- Rolls about a walker's spine, carries the two middle legs and holds up the yoke of two lift wires.
- Datum: the spine's axis; y sideways, z up.
- A bronze bush, 9.04 mm outside and 6.4 mm long, is pressed in on the axis. Its ends must stand proud.
- An M3 rod runs parallel to the spine at z = 8.
- An M4 stem stands on top at y = 0. Its lower end is at z = 20. A knurled nut, fixed on it with its underside at z = 32, turns it to tension the wires; then it is locked. It needs at least 1 mm of downward travel.
- Two spring leaves, 13 mm high, lie on the rear face from |y| = 21 to 28 and leave it 6° forward. Each is doweled by two 2.98 mm spigots at |y| = 24.5, z = ±3.25, with countersunk M2 screws from the front.
- Loads: 31 N down the stem, 0.19 N m of roll, 1.3 N on a foot at |y| = 120.
- Two a year.

The stem and bush want thickness, and the leaves do not. So I mill a column of 12 × 6 mm with wings 3 mm thick from one aluminium plate. At two a year that is simpler than joining pieces.

Six millimetres leaves 1 mm of metal before and behind the M4 thread, and lets the 6.4 mm bush stand 0.2 mm proud at each end. The column stops at z = 28, 4 mm below the knurled nut. Its thread is 9.5 mm deep, so the stem can still run 1.5 mm down. An M2 set screw enters from the side at z = 24.5 to lock it.

About 2 mm of metal remains between the bush's hole and the rod's, and as much below the bush. The wings are 13 mm high at the tips, as the leaves need, and deepen to 23.5 mm at the column.

The leaf seats are milled with the part tilted 6°, and their 3 mm holes are reamed square to them.

The part in build123d (millimetres):

```python
"""Mast. Column with two wings for the middle legs; it rolls about x."""

import math
from build123d import *

ROOT_Y = 28  # ends of the wings
HEIGHT = 13  # leaves and wing tips
PLATE = 3  # wings
EDGE = 0.3  # lead-in chamfers
SET_SCREW_D = 2
ROD_HOLE = 3.1
ROD_Z = 8
LAP = 7  # length of leaf clamped on a wing
SEAT_ANGLE = 6  # a leaf's seat slants, so that the flat leaf is bent far enough to stretch the cold wire that pulls its leg
SCREW_GAP = 6.5
SPIGOT_HOLE = 3
COUNTERSINK = 3.9
COLUMN_W, COLUMN_T, COLUMN_TOP = 12, 6, 28
WING_TOP, WING_R = 17, 2
STEM_D = 4
STEM_CORE, STEM_TAP_DEPTH, STEM_DRILL_DEPTH = 3.3, 9.5, 12
SET_SCREW_Z = 24.5
BUSH_D = 9
SEAT_DROP = LAP / 2 * math.tan(math.radians(SEAT_ANGLE))
SEAT_THICK = (PLATE - SEAT_DROP) / math.cos(math.radians(SEAT_ANGLE))
ROOT_SEAT = Pos(PLATE / 2 - SEAT_DROP, ROOT_Y - LAP / 2, 0) * Rot(0, 0, SEAT_ANGLE)
ROOT_SEATS = [ROOT_SEAT, Rot(180, 0, 0) * ROOT_SEAT]
UP = (Align.CENTER, Align.CENTER, Align.MIN)
DOWN = (Align.CENTER, Align.CENTER, Align.MAX)
SCREW_ZS = (-SCREW_GAP / 2, SCREW_GAP / 2)
REARWARD, FORWARD = Rot(0, 90, 0), Rot(0, -90, 0)  # turn a piece's z along the spine
MAST_HALF = [(ROOT_Y, -HEIGHT / 2), (ROOT_Y, HEIGHT / 2), (COLUMN_W / 2, WING_TOP), (COLUMN_W / 2, COLUMN_TOP)]
MAST_OUTLINE = MAST_HALF + [(-y, z) for y, z in reversed(MAST_HALF)]


def rims(part, radius):
    """The circular edges of that radius."""
    return part.edges().filter_by(GeomType.CIRCLE).filter_by(lambda edge: abs(edge.radius - radius) < 1e-4)


def cut_seat(seat):
    """A leaf's slanted seat, with two holes square to it: reamed for the clamp's spigots, and countersunk in front."""
    sink = (COUNTERSINK - SPIGOT_HOLE) / 2
    with Locations(seat * REARWARD):
        Box(2 * HEIGHT, 2 * LAP, PLATE, align=UP, mode=Mode.SUBTRACT)
    with Locations(*[seat * Pos(0, 0, z) * FORWARD for z in SCREW_ZS]):
        Cylinder(SPIGOT_HOLE / 2, PLATE, align=UP, mode=Mode.SUBTRACT)
        Cone(SPIGOT_HOLE / 2 + 2 * EDGE, SPIGOT_HOLE / 2, 2 * EDGE, mode=Mode.SUBTRACT)
        with Locations((0, 0, SEAT_THICK)):
            Cone(SPIGOT_HOLE / 2, SPIGOT_HOLE / 2 + 2 * sink, 2 * sink, mode=Mode.SUBTRACT)


with BuildPart() as mast:
    with BuildSketch(Plane.YZ) as outline:
        Polygon(*MAST_OUTLINE, align=None)
        fillet(outline.vertices().filter_by(lambda corner: abs(corner.Y - WING_TOP) < 1e-4 or abs(corner.Z - WING_TOP) < 1e-4), WING_R)
    extrude(amount=PLATE / 2, both=True)
    with Locations((0, 0, -HEIGHT / 2)):
        Box(COLUMN_T, COLUMN_W, COLUMN_TOP + HEIGHT / 2, align=UP)
    with BuildSketch(Plane.YZ):
        Circle(BUSH_D / 2)
        with Locations((0, ROD_Z)):
            Circle(ROD_HOLE / 2)
    extrude(amount=COLUMN_T, both=True, mode=Mode.SUBTRACT)
    chamfer(rims(mast, BUSH_D / 2) + rims(mast, ROD_HOLE / 2), EDGE)
    for seat in ROOT_SEATS:
        cut_seat(seat)
    with Locations((0, 0, COLUMN_TOP)):
        Cylinder(STEM_D / 2, STEM_TAP_DEPTH, align=DOWN, mode=Mode.SUBTRACT)
        Cylinder(STEM_CORE / 2, STEM_DRILL_DEPTH, align=DOWN, mode=Mode.SUBTRACT)
    with BuildSketch(Plane.XZ):  # the set screw that locks the stem, once the wires are tensioned
        with Locations((0, SET_SCREW_Z)):
            Circle(SET_SCREW_D / 2)
    extrude(amount=COLUMN_W / 2, mode=Mode.SUBTRACT)

result = mast.part
```
